- Holds an inductive safety switch that sees whether an X-ray instrument's cover, or its tube, is in place.
- Switch: M12 x 1, 50 mm long, 26 g, with two nuts 17 mm across flats and 4 thick. It switches reliably within 4 mm.
- Target: a steel edge. The switch's axis must point at it squarely, 19 mm over the seat, with its face 2 mm or less away.
- Seat: a flat face on an iron casting, milled in one place and as cast in the other, tappable anywhere. It is free from 16 to 45 mm behind the target.
- The gap must be adjustable, and the mount must not drift, since a false signal stops the X-rays.
- Indoors, about 35 °C, slight pump vibration.
- One design for both places: 300 a year.

A simple angle does this: a foot on the casting and an upright that the switch passes through. I cut it from 2 mm DC01, bend it once and zinc plate it.

The upright is 31 mm high with a 12.3 mm hole at 19. The nuts clamp the switch from both sides, and its own thread sets the gap, so the bracket needs no slots that could slip. The nuts' corners stay 7 mm over the foot.

The upright stands 20 mm behind the target, just beyond the occupied strip, so the switch reaches out by 18. The foot runs back another 20 mm, away from the target.

Its two 4.5 mm holes for M4 screws lie 15 mm to each side of the axis. There a key passes beside the switch and its nuts, which makes the bracket 42 wide.

CAD program (build123d, mm):

```python
"""Switch bracket. It stands on the seat at z = 0; y points at the target, which lies at y = 20, and the upright's front face is at y = 0."""

import math
from build123d import *

X, Y, Z = Vector(1, 0, 0), Vector(0, 1, 0), Vector(0, 0, 1)
SIDES = (-1, 1)
CUT = Mode.SUBTRACT


def polar(r, degrees):
    return r * math.cos(math.radians(degrees)), r * math.sin(math.radians(degrees))


def aim(at, way, across=None):
    """A place whose z axis points along way."""
    return Location(Plane(origin=at, x_dir=across, z_dir=way))


SKIN = 1.5  # panel sheet
GUARD = (12, 50)
SWITCH_BRACKET = (42, 20, 31)
SWITCH_T = 2
SWITCH_UP = 19
SWITCH_HOLES = [(s * 15, -12) for s in SIDES]
CLEAR = {2.5: 2.9, 3: 3.4, 4: 4.5, 5: 5.5, 6: 6.6, 8: 9}


def block(x, y, z, mode=Mode.ADD):
    with Locations((sum(x) / 2, sum(y) / 2, sum(z) / 2)):
        Box(abs(x[1] - x[0]), abs(y[1] - y[0]), abs(z[1] - z[0]), mode=mode)


def rod(places, d, length, mode=Mode.ADD):
    with Locations(*places):
        Cylinder(d / 2, length, align=(Align.CENTER, Align.CENTER, Align.MIN), mode=mode)


def disc(d, z, at=((0, 0),), mode=Mode.ADD):
    rod([(x, y, min(z)) for x, y in at], d, abs(z[1] - z[0]), mode)


def bore(d, z, at=((0, 0),)):
    disc(d, z, at, CUT)


def drill(points, way, d, depth):
    rod([aim(p, way) for p in points], d, depth, CUT)


def flange(start, end, out, up, depth, t, angle=90, r=None):
    """A bend and the flange after it. The sheet's outer face ends on the line from start to end, running along out; depth is measured outside."""
    r = t if r is None else r
    centre, run = Vector(0, r + t), Vector(*polar(1, angle))
    straight = depth - (r + t) * math.tan(math.radians(angle / 2))
    outer, inner = ([centre + polar(radius, k * angle / 2 - 90) for k in range(3)] for radius in (r + t, r))
    with BuildSketch(Plane(origin=start, x_dir=out, z_dir=out.cross(up))) as section:
        with BuildLine():
            ThreePointArc(*outer)
            Polyline(outer[2], outer[2] + run * straight, inner[2] + run * straight, inner[2])
            ThreePointArc(*inner)
            Line(inner[0], outer[0])
        make_face()
    along = Vector(end) - Vector(start)
    extrude(section.sketch, along.length, dir=along.normalized())


def pan(x, y, z, face, flanges, t=SKIN):
    """A sheet on one face of the box x, y, z, with flanges folded in along the named sides: {side: depth}, or (depth, from, to)."""
    ways = {"x": X, "y": Y, "z": Z}
    box = {"x": sorted(x), "y": sorted(y), "z": sorted(z)}
    flat = {k: [v[0] + 2 * t * ("-" + k in flanges), v[1] - 2 * t * ("+" + k in flanges)] for k, v in box.items()}
    outer, inward = (box[face[1]][0], 1) if face[0] == "-" else (box[face[1]][1], -1)
    flat[face[1]] = [outer, outer + inward * t]
    block(flat["x"], flat["y"], flat["z"])
    for side, size in flanges.items():
        (along,) = set("xyz") - {face[1], side[1]}
        depth, *span = size if isinstance(size, tuple) else (size, *flat[along])
        line = ways[face[1]] * outer + ways[side[1]] * flat[side[1]][side[0] == "+"]
        flange(line + ways[along] * span[0], line + ways[along] * span[1], ways[side[1]] * (1 if side[0] == "+" else -1), ways[face[1]] * inward, depth, t)


wide, foot, high = SWITCH_BRACKET
with BuildPart() as bracket:
    pan((-wide / 2, wide / 2), (-foot, 0), (0, high), "-z", {"+y": high}, SWITCH_T)
    drill([(0, 0, SWITCH_UP)], -Y, GUARD[0] + 0.3, SWITCH_T)
    bore(CLEAR[4], (0, SWITCH_T), SWITCH_HOLES)

result = bracket.part
```
